A folding tool in a pocket cutlery set needs a fixed post at its pivot, 40,000 a year. With z = 0 at the back of a 3 mm aluminium plate, the post sits in a 4 mm hole, counterbored 6.5 mm wide and 0.9 deep from the back, which must stay flat. Above the face it carries a stack 2.74 mm high, a bronze bush of 4 mm bore between two washers, and it centres a cap by a recess 4 mm wide and 0.7 deep in the cap's underside. An M2.5 x 6 countersunk screw, its head's top at z 7.94, clamps the stack with about 1000 N. The tool pushes sideways at z 4.35, with up to 700 N when it snaps shut, and everything gets washed.

The clamp pulls the post toward the face, so I press it in from the back and give it a head. At 6 mm across and 0.8 thick, the head lies 0.1 mm below the back. It bears on about 15 mm², so 1000 N puts some 65 MPa on the aluminium.

The seat is knurled at 4.04 mm, to stop the post turning while the screw is driven. Above it the journal drops to 3.96 for the 4 mm bush, and it ends 0.55 mm inside the cap's recess. That centres the cap but leaves 0.15 mm, so the screw clamps the stack and not the post's end.

It is turned from 304 stainless, with an M2.5 thread right through and a clear mouth 0.8 mm deep. 700 N at 1.35 mm above the face gives about 185 MPa in bending before the cap helps; the screw's tension adds up to 135 on the journal's 7.4 mm², some 320 MPa in all. Annealed 304 yields at about 210, so the bar must be cold-drawn, with a proof stress of at least 400 MPa, and this still needs a test.

CAD program (FreeCAD, mm):

```python
"""Barrel. z = 0 is the underside of the head, which bears in the plate's counterbore."""

import FreeCAD as App
import Part
from FreeCAD import Vector

PLATE_T = 3
SEAT_D = 4
HEAD_DEPTH = 0.9
PRESS = 0.04  # the seat is turned so much over its hole, then knurled
END_PLAY = 0.04
JOURNAL_D = 3.96
SPIGOT = 0.55
MOUTH_D, MOUTH_DEPTH = 2.7, 0.8  # the mouth clears the run-out of the screw's thread
HEAD_D, HEAD_T, SEAT_SUNK, LEAD_IN = 6, 0.8, 0.1, 0.2  # barrel
WASHER_T = 0.7
PIVOT_SCREW = dict(d=2.5, pitch=0.45, length=6, head=4.7, height=1.5, socket=2.4, hole=3, well=5, sunk=0)
TANG_T = 1.3  # the tool's thickness at the pivot, where both faces are ground for the washers
BUSH_L = TANG_T + END_PLAY
STACK = 2 * WASHER_T + BUSH_L  # from the plate to the cap
SEAT_L, JOURNAL_L = PLATE_T - HEAD_DEPTH - SEAT_SUNK, SEAT_SUNK + STACK + SPIGOT

seat, journal, top = (SEAT_D + PRESS) / 2, JOURNAL_D / 2, SEAT_L + JOURNAL_L  # the seat is knurled
barrel = Part.makeCylinder(HEAD_D / 2, HEAD_T, Vector(0, 0, -HEAD_T)).multiFuse([
    Part.makeCylinder(seat, SEAT_L - LEAD_IN),
    Part.makeCone(seat, journal, LEAD_IN, Vector(0, 0, SEAT_L - LEAD_IN)),
    Part.makeCylinder(journal, JOURNAL_L - LEAD_IN, Vector(0, 0, SEAT_L)),
    Part.makeCone(journal, journal - LEAD_IN, LEAD_IN, Vector(0, 0, top - LEAD_IN)),
])
barrel = barrel.cut(Part.makeCylinder(PIVOT_SCREW["d"] / 2, HEAD_T + top + 2, Vector(0, 0, -HEAD_T - 1)))  # M2.5
barrel = barrel.cut(Part.makeCylinder(MOUTH_D / 2, MOUTH_DEPTH + 1, Vector(0, 0, top - MOUTH_DEPTH)))

result = barrel
Part.show(result)
```
